This plate closes the top of a welded pedestal and carries the base of a large robot arm. Positions are from its centre, with x through the two locating pins.
- The arm's base is held by eight M24 bolts on a 780 mm circle, at 35° and 55° from x in each quarter. It bears only outside 570 mm diameter.
- Two 16 mm pins stand at x = ±330 mm and are pressed 18 mm deep. Worn pins must come out from below.
- The pedestal's shell is welded underneath. It is an octagon of 10 mm steel, 660 mm across its long sides and 764 mm across its short ones. The short sides face x and y.
- The arm tilts the plate with about 14 kNm.
- The upper face must be flat, and the holes true, on the finished pedestal.
- 600 a year.

S235 welds to the shell without preheating. The blank is flame-cut from 30 mm plate and loses 3 mm when it is faced after welding, because weld heat would pull a finished face out of flat. The holes are drilled, tapped and reamed in the same state.

The remaining 27 mm gives each M24 bolt more than one diameter of thread. The tilting load puts about 4 × 14,000 / (8 × 0.78) = 9 kN on the worst bolt.

The outline is an octagon 784 mm across, which leaves a 10 mm ledge outside the shell's short sides for the weld. The bevels keep 29 mm of steel outside the bolt threads. The middle carries nothing, so a 400 mm hole takes out about 27 kg.

The pin holes are 20 mm deep, and an 8.5 mm hole runs on through each for a drift. The main sides run straight, without notches: one only 7 mm deep would leave 3 mm of the 10 mm ledge, too little for the weld that runs past it.

CAD program (build123d, mm):

```python
"""Top plate."""

import math
from functools import cache
from typing import NamedTuple
from build123d import *

STAND_H = 2000
SHOULDER_X, SHOULDER_Z = 730, 535
LINK_L = 1150
FOREARM_L = 1220
FOREARM_RISE = 115
POSE = {"A1": -6, "A2": -102.2, "A3": 89.5, "A4": 0, "A5": 0, "A6": 0}
STOCK = 3
LEAD_IN = 0.5
GASKET_GAP = 1.2
PITCH = {3: 0.5, 4: 0.7, 5: 0.8, 6: 1, 8: 1.25, 10: 1.5, 12: 1.75, 16: 2, 20: 2.5, 24: 3}
CLEARANCE = {3: 3.4, 4: 4.5, 5: 5.5, 6: 6.6, 8: 9, 10: 11, 12: 13.5, 16: 17.5, 24: 25}
X, Y, Z = Vector(1, 0, 0), Vector(0, 1, 0), Vector(0, 0, 1)
FLIP = Rot(180, 0, 0)


def facing(at, z, x=None):
    """A place at a point, with its z along the given way."""
    return Plane(at, x_dir=x or (Y if abs(Vector(z).X) > 0.9 else X), z_dir=z).location


def around(frame, d, angles, z=0):
    """Places on a circle of a frame, at the given angles or so many evenly spaced."""
    angles = [360 * k / angles for k in range(angles)] if isinstance(angles, int) else angles
    return [frame * Rot(0, 0, a) * Pos(d / 2, 0, z) for a in angles]


class Bore(NamedTuple):
    """A drilled hole that enters along -z of its place; tapped to `thread` deep, or reamed."""
    place: Location
    d: float
    depth: float
    thread: float = 0
    pitch: float = 0
    reamed: bool = False


class Seat(NamedTuple):
    """A milled face or recess with its floor at its place: round, or drawn out by `long`; `core` is open already."""
    place: Location
    d: float
    depth: float
    core: float = 0
    long: float = 0
    lead: float = 0


def tap(place, m, thread, pitch=0):
    pitch = pitch or PITCH[m]
    return Bore(place, m, thread + 2 * pitch, thread, pitch)


class Screws(NamedTuple):
    """A set of screws: size, clamped length, and where each head bears in the product."""
    m: int
    length: float
    grip: float
    places: list
    standard: str = "ISO4762"

    def within(self, frame, z=0):
        return [frame.inverse() * place * Pos(0, 0, z) for place in self.places]

    def through(self, frame, start=0, depth=0):
        return [Bore(place, CLEARANCE[self.m], depth or self.grip - start + 1) for place in self.within(frame, -start)]

    def tapped(self, frame, thread=0):
        return [tap(place, self.m, thread or math.ceil(self.length - self.grip + 1.5 * PITCH[self.m])) for place in self.within(frame, -self.grip)]

    def sunk(self, frame, d, depth):
        return [Seat(place, d, depth) for place in self.within(frame)]


class Turned(NamedTuple):
    """A round piece along z: outside and bore as (diameter, z), both from the low end to the high one."""
    outside: list
    bore: list = ()
    chamfer: float = LEAD_IN

    def corners(self):
        """The half section as (radius, z), with every square outer corner chamfered."""
        bore = self.bore or [(0, self.outside[0][1]), (0, self.outside[-1][1])]
        ring, out = [Vector(d / 2, z) for d, z in (*self.outside, *bore[::-1])], []
        for before, here, after in zip(ring[-1:] + ring, ring, ring[1:] + ring[:1]):
            a, b = here - before, after - here
            c = min(self.chamfer, 0.45 * a.length, 0.45 * b.length)
            square = c > 0.4 and here.X > 0 and a.normalized().cross(b.normalized()).Z > 0.99
            out += [here - a.normalized() * c, here + b.normalized() * c] if square else [here]
        return [(p.X, p.Y) for p in out]

    def section(self):
        return flat(self.corners(), Plane.XZ)


def ring(outer, inner, z0, z1, chamfer=LEAD_IN):
    return Turned([(outer, z0), (outer, z1)], [(inner, z0), (inner, z1)] if inner else (), chamfer)


def flat(points, plane=Plane.XY):
    """A face through corners (u, v); a third number is that corner's radius."""
    corners, ends, edges = [Vector(*p[:2]) for p in points], [], []
    for k, (here, point) in enumerate(zip(corners, points)):
        back, on = (corners[k - 1] - here).normalized(), (corners[(k + 1) % len(corners)] - here).normalized()
        reach = point[2] / math.tan(math.radians(back.get_angle(on)) / 2) if len(point) > 2 else 0
        ends.append((here + back * reach, here + on * reach, -back))
    for (start, end, way), (following, *_) in zip(ends, ends[1:] + ends[:1]):
        edges += [Edge.make_tangent_arc(start, way, end)] if start != end else []
        edges.append(Edge.make_line(end, following))
    face = Face(Wire(edges))
    return plane * (face if face.normal_at().Z > 0 else -face)


def octagon(half, bevel, radius=None):
    corners = [(half, half - bevel), (half - bevel, half)]
    corners += [(-v, u) for u, v in corners]
    return [(*p, radius) if radius else p for p in corners + [(-u, -v) for u, v in corners]]


def spun(points, place=Location()):
    return place * Solid.revolve(flat(points, Plane.XZ), 360, Axis.Z)


def drill(bores):
    for bore in bores:
        core = bore.d - bore.pitch
        mouth = [(bore.d / 2, 0.5), (bore.d / 2, -bore.thread), (core / 2, -bore.thread)] if bore.thread else [(core / 2, 0.5)]
        yield spun([(0, 0.5), *mouth, (core / 2, -bore.depth), (0, -bore.depth - 0.3 * core)], bore.place)


def cut(*groups):
    """Takes each group of solids out of the piece that is being built."""
    for group in groups:
        add(list(group), mode=Mode.SUBTRACT)


COLUMN = Pos(0, 0, STAND_H)
BASE = COLUMN * Rot(0, 0, -POSE["A1"])
STAND = Rot(0, 0, 45 - POSE["A1"])
LINK = COLUMN * Pos(SHOULDER_X, 0, SHOULDER_Z) * Rot(0, POSE["A2"], 0)
FOREARM = LINK * Pos(LINK_L, 0, 0) * Rot(0, POSE["A3"], 0)
WRIST = FOREARM * Pos(FOREARM_L, 0, FOREARM_RISE)
AXIAL = WRIST * facing((0, 0, 0), X)  # z along the forearm, from the wrist centre
MOTOR_PILOT = 114


class Motor(NamedTuple):
    """A servomotor with brake and resolver: flange face at z = 0, shaft toward +z, terminals toward +x."""
    name: str
    kg: float
    flange: float
    flange_t: float
    body: float
    length: float
    pilot_d: float
    screw_circle: float
    m: int
    shaft_d: float
    shaft_l: float
    key_w: float
    end_m: int
    torque: tuple  # rated and peak, N m
    plugs: tuple  # (x, y, z) of the foot of the power plug and of the resolver plug


MAIN = Motor("AC servomotor 400 V 5.5 kW, 30 Nm and 20 A at standstill, 4500 rpm at most, with shaft seal, 24 V brake and resolver", 27, 180, 18, 140, 288, MOTOR_PILOT, 200, 12, 32, 58, 10, 12, (30, 75), ((88, 0, -202), (88, 0, -238)))
SMALL = Motor("AC servomotor 400 V 2.6 kW, 9 Nm and 6 A at standstill, 4500 rpm at most, with shaft seal, 24 V brake and resolver", 10, 108, 12, 104, 226, 80, 125, 8, 20, 40, 6, 6, (9, 27), ((54, 16, -168), (54, -16, -168)))
END_GAP = 0.5
FOOT_T, TOP_T = 40, 30 - STOCK  # the top plate is faced after welding
ANCHOR_SPOTS = [(405, 235), (405, 337), (337, 405), (235, 405)]
TOP_HALF, TOP_BEVEL, TOP_HOLE_D = 392, 183, 400
FEET = [STAND * Rot(0, 0, 90 * k) for k in range(4)]
TOP = BASE * Pos(0, 0, -TOP_T)
BASE_PAD_Z = 34
BASE_H = 228
BOLT_CIRCLE, BOLT_ANGLES = 780, [90 * k + a for k in range(4) for a in (35, 55)]
LOCATING_D = 16
LOCATING_CIRCLE = 660
PANEL_Y = 280
PANEL_Z = 112
PANEL_T = 6
PANEL = BASE * facing((0, PANEL_Y, PANEL_Z), Y)
POWER_SOCKET_X = -26
A1_MOTOR_Z = 450
A1_MODULE, A1_PINION_TEETH, A1_GEAR_TEETH, A1_GEAR_Z = 3, 20, 86, 392
A1_MOTOR_X = A1_MODULE * (A1_PINION_TEETH + A1_GEAR_TEETH) / 2
MOTOR_RELIEF = 4
A2_FACE_Y = 70
A2_MOTOR_Y = 115
TAIL_X = -318
TAIL_Z = 546
TAIL_FACE_Y = -168
RAIL_Z, RAIL_T, RAIL_CIRCLE, RAIL_LUGS = 414, 6, 520, (-118, -62)
RAIL = COLUMN * Pos(0, 0, RAIL_Z)
STOP_T = 12
BOX_X = -272
BOX_Y = -4
BOX_Z = 618
BOX_L = 136
BOX_W = 140
BOX_H = 87
LID_T = 8
BOX_FLOOR_Z = 8  # the machined pads under its two screws
BOX = COLUMN * Pos(BOX_X, BOX_Y, BOX_Z)
BOARD_T = 1.6
BOARD_Z = 20
BOARD_HOLES = (90, 94)
BOARD = BOX * Pos(0, 0, BOARD_Z) * Rot(0, 0, 180)
HUB_BACK_Y = -198
ROD_PIN_X = 33
ROD_PIN_Z = 215
CYLINDER_Y = -232
KEEPER_Y = -284
KEEPER_T = 6
KEEPER_TURN = -54
KEEPER = LINK * facing((ROD_PIN_X, KEEPER_Y, ROD_PIN_Z), -Y) * Rot(0, 0, KEEPER_TURN)
BUFFERS = [LINK * facing((100, -85, 216 * way), (-0.966, 0, 0.259 * way), Y) for way in (-1, 1)]  # front and back
HUB_PLATE, HUB_PLATE_T = LINK * facing((22, HUB_BACK_Y - 3, 0), -Y), 4
TAIL_END_X = -132
A3_FACE_Y = -85
A3_MOTOR_Y = -50
A3_SEAT_Y, A3_WASHER = A3_MOTOR_Y - MOTOR_RELIEF - 2, ring(24, 13, 0, 2.5, 0)  # spot faces and hardened washers of the elbow's screws
PLATE_T = 18
PLATE = FOREARM * facing((TAIL_END_X - PLATE_T, 0, 0), X)
INTERFACE, INTERFACE_T = FOREARM * facing((196, 116, 72), Y), 5
MODULE = 2
DRIVE_TEETH = 26
CENTRE_TEETH = 36
SHAFT_RISE = 20
SHAFT_Y = math.sqrt((MODULE * (DRIVE_TEETH + CENTRE_TEETH) / 2) ** 2 - SHAFT_RISE ** 2)
MOTOR_Y = SHAFT_Y + MODULE * DRIVE_TEETH
MOTOR_FACE_X = TAIL_END_X - PLATE_T - FOREARM_L
HOUSING_SEAM_X = -431
SHIELD_END = -395
A4_FACE_X = -322
NECK_FLANGE_T = 14
A5_FACE_Y = 57
A6_FACE_X = 213
SIDE_FACE_Y = -100
DOME_Y = 112
DOME_CIRCLE = 212
DOME, COVER = WRIST * facing((0, DOME_Y, 0), Y), WRIST * facing((0, SIDE_FACE_Y - GASKET_GAP, 0), -Y)
END_WASHERS = {MAIN: ring(44, 13.5, 0, 4, 0), SMALL: ring(28, 6.6, 0, 3, 0)}  # they clamp the pinions against the shafts' shoulders
ROD_PIN = (LINK * Pos(ROD_PIN_X, CYLINDER_Y, ROD_PIN_Z)).position
TAIL_PIN = (COLUMN * Pos(TAIL_X, CYLINDER_Y, TAIL_Z)).position
CYLINDER = facing(TAIL_PIN, ROD_PIN - TAIL_PIN, (ROD_PIN - TAIL_PIN).cross(Y))
HEAD_SIDE = 84
PORT_Z = 573
MANIFOLD = CYLINDER * facing((HEAD_SIDE / 2, 0, PORT_Z), X, Z)
MANIFOLD_H = 72
TAIL_AXLE = COLUMN * facing((TAIL_X, TAIL_FACE_Y, TAIL_Z), -Y)
TAIL_KEEPER_T = 8
TAIL_KEEPER_Z = 81.5
CARRIER = {"A1": BASE * Pos(0, 0, BASE_H), "A2": COLUMN * facing((SHOULDER_X, A2_FACE_Y, SHOULDER_Z), -Y), "A3": FOREARM * facing((0, A3_FACE_Y, 0), -Y),
           "A4": WRIST * facing((A4_FACE_X, 0, 0), -X), "A5": WRIST * facing((0, A5_FACE_Y, 0), Y), "A6": WRIST * facing((A6_FACE_X, 0, 0), -X)}
CASE = CARRIER | {"A1": COLUMN * Pos(0, 0, BASE_H), "A2": LINK * facing((0, A2_FACE_Y, 0), -Y), "A3": LINK * facing((LINK_L, A3_FACE_Y, 0), -Y)}
MOTOR = {"A1": COLUMN * facing((A1_MOTOR_X, 0, A1_MOTOR_Z), -Z, Y), "A2": COLUMN * facing((SHOULDER_X, A2_MOTOR_Y, SHOULDER_Z), -Y, -X),
         "A3": FOREARM * facing((0, A3_MOTOR_Y, 0), -Y, -Z),
         **{axis: AXIAL * Pos(y, SHAFT_RISE * bool(y), MOTOR_FACE_X) * Rot(0, 0, -90) for axis, y in (("A4", -MOTOR_Y), ("A5", MOTOR_Y), ("A6", 0))}}
MAIN_AXES, WRIST_AXES = ("A1", "A2", "A3"), ("A4", "A5", "A6")


def motor_screws(motor, axes):
    return [place * FLIP for axis in axes for place in around(MOTOR[axis], motor.screw_circle, (45, 135, 225, 315), -motor.flange_t)]


def flipped(places):
    return [place * FLIP for place in places]


def end_screw(motor, length, axes):
    grip = END_GAP + END_WASHERS[motor].outside[-1][1]
    return Screws(motor.end_m, length, grip, [MOTOR[axis] * Pos(0, 0, motor.shaft_l + grip) for axis in axes])


A3_WASHER_T = A3_WASHER.outside[-1][1]
A3_GRIP = A3_SEAT_Y - A3_FACE_Y + A3_WASHER_T
SCREWS = {
    "Anchor screw": Screws(16, FOOT_T + 6, FOOT_T + 6, [foot * Pos(*spot, FOOT_T + 6) for foot in FEET for spot in ANCHOR_SPOTS]),  # drawn down to the floor
    "Base bolt": Screws(24, 65, BASE_PAD_Z + 4, around(BASE, BOLT_CIRCLE, BOLT_ANGLES, BASE_PAD_Z + 4), "ISO4017"),
    "Panel screw": Screws(6, 16, PANEL_T, [PANEL * Pos(x, y, PANEL_T) for x in (-100, 100) for y in (-48, 48)]),
    "Socket screw": Screws(4, 10, 5, [PANEL * Pos(POWER_SOCKET_X + x, y, PANEL_T + 5) for x in (-65, 65) for y in (-16, 16)]),
    "A1 carrier screw": Screws(16, 60, 38, flipped(around(CARRIER["A1"], 300, 16, -38))),
    "A1 case screw": Screws(16, 110, 83, flipped(around(CASE["A1"], 440, range(30, 350, 20), 39))),
    "Stop screw": Screws(16, 120, 83 + STOP_T, flipped(around(CASE["A1"], 440, (-10, 10), 39 - STOP_T))),
    "A1 gear screw": Screws(8, 25, 12, around(COLUMN, 148, 8, A1_GEAR_Z + 12)),
    "A2 carrier screw": Screws(16, 65, 45, flipped(around(CARRIER["A2"], 280, [90 + 360 * k / 28 for k in range(1, 28)], -45))),
    "A2 case screw": Screws(12, 50, 30, flipped(around(CASE["A2"], 346, 24, 102))),
    "A3 carrier screw": Screws(12, 50, A3_GRIP, flipped(around(CARRIER["A3"], 210, [a + b for a in (0, 180, 270) for b in (-14, 0, 14)], -A3_GRIP))),
    "A3 inner screw": Screws(12, 40, 22, flipped(around(CARRIER["A3"], 156, 12, -22))),  # sunk under the motor
    "A3 case screw": Screws(10, 40, 23, flipped(around(CASE["A3"], 286, 30, 80))),
    **{f"{axis} motor screw": Screws(12, 35, MAIN.flange_t, motor_screws(MAIN, [axis])) for axis in MAIN_AXES},
    "Wrist motor screw": Screws(8, 25, SMALL.flange_t, motor_screws(SMALL, WRIST_AXES)),
    "A1 pinion screw": end_screw(MAIN, 25, ["A1"]), "Motor pinion screw": end_screw(SMALL, 16, ["A4", "A5"]),
    "Plate screw": Screws(8, 25, 9, [PLATE * Pos(y, z, PLATE_T - 9) * FLIP for y, z in ((-84, 184), (0, 184), (84, 184), (-84, 86), (84, 86))]),  # their counterbores lie outside the motors' O-rings
    "Wrist screw": Screws(8, 180, 165, flipped(around(CASE["A4"], 206, [90 * k + a for k in range(4) for a in (-24, -12, 0, 12, 24)], 43))),
    "A4 case screw": Screws(8, 80, 30 + SHIELD_END - HOUSING_SEAM_X, flipped(around(CASE["A4"], 206, (45, 135, 225, 315), 43))),
    "A4 carrier screw": Screws(8, 25, NECK_FLANGE_T, flipped(around(CARRIER["A4"], 162, 20, -NECK_FLANGE_T))),
    "A5 carrier screw": Screws(8, 25, 15, flipped(around(CARRIER["A5"], 154, [a + b for a in (90, 270) for b in range(-24, 25, 12)], -15))),
    "Dome screw": Screws(6, 45, 32, around(DOME, DOME_CIRCLE, [11.25 + 22.5 * k for k in range(16)], 10)),
    "A6 case screw": Screws(6, 30, 17, flipped(around(CASE["A6"], 178, [90 * k + a for k in range(4) for a in (-24, -12, 0, 12, 24)], 18))),
    "Flange screw": Screws(8, 25, 15, flipped(around(CARRIER["A6"], 124, [15 + 30 * k for k in range(12)], -15))),
    "Cover screw": Screws(5, 12, 4 + GASKET_GAP, [COVER * Pos(x, way * z, 4) for x, z in ((-44, 48), (44, 54), (132, 49)) for way in (1, -1)]),
    "Tail screw": Screws(12, 60, 40, flipped(around(TAIL_AXLE, 58, (45, 135, 225, 315), -40))),
    "Tail keeper screw": Screws(10, 25, TAIL_KEEPER_T, around(TAIL_AXLE, 28, (90, 270), TAIL_KEEPER_Z + TAIL_KEEPER_T)),
    "Pin screw": Screws(8, 20, KEEPER_T, around(KEEPER, 28, 2, KEEPER_T)),
    "Keeper screw": Screws(8, 20, KEEPER_T, around(KEEPER, 84, 2, KEEPER_T)),
    "Manifold screw": Screws(8, 80, MANIFOLD_H, [MANIFOLD * Pos(13 * way, -24 * way, MANIFOLD_H) for way in (1, -1)]),
    "Buffer screw": Screws(8, 25, 13.6, [place * Pos(0, 0, 13.6) for place in BUFFERS]),
    "Hub plate screw": Screws(8, 16, HUB_PLATE_T, [HUB_PLATE * Pos(-10, z, HUB_PLATE_T) for z in (-30, 30)]),
    "Rail screw": Screws(8, 16, RAIL_T, around(RAIL, RAIL_CIRCLE, RAIL_LUGS, RAIL_T)),
    "Box screw": Screws(6, 20, BOX_FLOOR_Z + 1, [BOX * Pos(x, -18, BOX_FLOOR_Z + 1) for x in (-24, 30)]),
    "Board screw": Screws(3, 8, BOARD_T, [BOARD * Pos(u * BOARD_HOLES[0] / 2, v * BOARD_HOLES[1] / 2, BOARD_T) for u in (-1, 1) for v in (-1, 1)]),
    "Lid screw": Screws(4, 20, LID_T + GASKET_GAP, [BOX * Pos(u * (BOX_L / 2 - 6), v * (BOX_W / 2 - 6), BOX_H + GASKET_GAP + LID_T) for u in (-1, 1) for v in (-1, 1)]),
    "Interface screw": Screws(6, 16, INTERFACE_T, [INTERFACE * Pos(x, 0, INTERFACE_T) for x in (-50, 50)]),
}
TOP_BORES = [*SCREWS["Base bolt"].tapped(TOP, TOP_T + 6), *(Bore(place, LOCATING_D, 20, reamed=True) for place in around(Pos(0, 0, TOP_T), LOCATING_CIRCLE, 2))]
KNOCK_OUT_HOLES = [Bore(place, 8.5, TOP_T + 1) for place in around(Pos(0, 0, TOP_T), LOCATING_CIRCLE, 2)]  # under the two pins


@cache
def top_plate_outline():
    with BuildSketch() as outline:
        add(flat(octagon(TOP_HALF, TOP_BEVEL, 30)))
        Circle(TOP_HOLE_D / 2, mode=Mode.SUBTRACT)
    return outline.sketch.face()


with BuildPart() as plate:
    extrude(top_plate_outline(), TOP_T)
    cut(drill(TOP_BORES), drill(KNOCK_OUT_HOLES))

result = plate.part
```
